Cable coils and small gear, 300 N in all, are to lie low down inside a machine table, and we need 500 shelves a year for that. Two rails 75 mm wide, with level tops and edges rounded to 8 mm, meet at a corner, which is the datum: one runs along x (y from 0 to 75), the other along y (x from 0 to 75). There is no support at the far side, opposite the first rail. M5 threads lie at (259, 58), (514, 58), (672, 58), (37.5, 118) and (37.5, 288). A leg stands from x = 704 onwards, at the end of the first rail; behind it a third rail, level with the others but without threads for the shelf, runs along y. The load may be put down anywhere, even at the free edge. The hall is dry.

The leg keeps a plain rectangle from reaching the third rail, so the plate lies on two rails only and overhangs. I make it 697 mm long, 7 mm short of the leg, and let it reach 253 mm beyond the long rail.

The worst load is 300 N at the free edge: 76 N m. If only 300 mm of the width carries it, 6 mm plate sees about 42 MPa and bends about 1.4 mm. Thinner sheet would need folded edges to stay that stiff; flat S235 plate needs only the laser, deburring and paint.

The screws by the long rail sit close to its inner edge, so they are pried. Taken about the line where the rail's top starts to round off, 78 N m over 9 mm is 8.7 kN, or 2.9 kN on each of three M5 screws if they share it. With the load at the free corner most of it hangs on one screw, so that case needs a test.

The holes are 6.6 mm to allow for movement of the welded rails. Corners have a 4 mm radius, because hands and cables pass over them. For the same reason the edges, which are drawn sharp, must be broken by about 0.5 mm all round before painting.

The part in build123d (millimetres):

```python
"""Shelf. The brief's datum, the corner of the rails, lies at (-232, 12) here, and the rails' tops at z = 227."""

from build123d import *

X, Y, Z, O = Vector(1, 0, 0), Vector(0, 1, 0), Vector(0, 0, 1), Vector(0, 0, 0)
CUT = Mode.SUBTRACT


def grid(xs, ys, zs):
    """Every point with one of these x, y and z."""
    xs, ys, zs = ([v] if isinstance(v, (int, float)) else v for v in (xs, ys, zs))
    return [Vector(x, y, z) for x in xs for y in ys for z in zs]


CLEARANCE = {3: 3.4, 4: 4.5, 5: 5.5, 6: 6.6, 8: 9, 10: 11}  # ISO 273
TUBE = 75
LOW_RAIL = 152
SHELF_Z, SHELF_XS, SHELF_YS, SHELF_THICKNESS = LOW_RAIL + TUBE, (-232, 465), (24, 340), 6
CROSS_RAIL_X = SHELF_XS[0] + TUBE / 2
SHELF_SCREWS = [*grid((27, 282, 440), 70, SHELF_Z), *grid(CROSS_RAIL_X, (130, 300), SHELF_Z)]


def facing(at, out):
    """The plane at this point that looks along out. Its x is +X, or +Y where it looks along X."""
    return Plane(Vector(at), Y if abs(out.X) > 0.9 else X - out * out.X, out)


def side(y):
    """A plane for outlines in x and z."""
    return Plane.XZ.offset(-y)


def places(at, out):
    return [facing(p, out).location for p in (at if isinstance(at, list) else [at])]


def outline(points, radius=0):
    """A polygon, its corners rounded."""
    area = sum(a[0] * b[1] - a[1] * b[0] for a, b in zip(points, [*points[1:], points[0]]))
    with BuildSketch() as sketch:
        Polygon(*(points if area > 0 else points[::-1]), align=None)
        if radius:
            fillet(sketch.vertices(), radius)
    return sketch.sketch


def oblong(u0, u1, v0, v1, radius=0):
    return outline([(u0, v0), (u1, v0), (u1, v1), (u0, v1)], radius)


def prism(sketch, axis, start, end, mode=Mode.ADD, taper=0):
    """A sketch in the other two coordinates, drawn along an axis from start to end."""
    plane = Plane.YZ.offset(start) if axis.X else side(start) if axis.Y else Plane.XY.offset(start)
    way, face = axis * (1 if end > start else -1), (plane * sketch).face()
    extrude(face if face.normal_at().dot(way) > 0 else -face, abs(end - start), taper=taper, mode=mode)


def block(xs, ys, zs, mode=Mode.ADD, radius=0, axis=Z):
    """A block between these coordinates, its edges along the axis rounded."""
    u, v, w = (ys, zs, xs) if axis.X else (xs, zs, ys) if axis.Y else (xs, ys, zs)
    prism(oblong(*u, *v, radius), axis, *w, mode)


def turned(profile, at=O, out=Z, mode=Mode.ADD):
    """A profile of (radius, height) revolved about out, at one point or at several."""
    with BuildPart() as shape:
        revolve(Plane.XZ * outline(profile), Axis.Z)
    with Locations(*places(at, out)):
        add(shape.part, mode=mode)


def boss(at, out, d, start, end, mode=Mode.ADD):
    turned([(0, start), (d / 2, start), (d / 2, end), (0, end)], at, out, mode)


def drilled(at, out, d, depth):
    boss(at, out, d, -depth, 0, CUT)


with BuildPart() as p:
    block(SHELF_XS, SHELF_YS, (SHELF_Z, SHELF_Z + SHELF_THICKNESS), radius=4)
    drilled(SHELF_SCREWS, -Z, CLEARANCE[6], SHELF_THICKNESS)

result = p.part
```
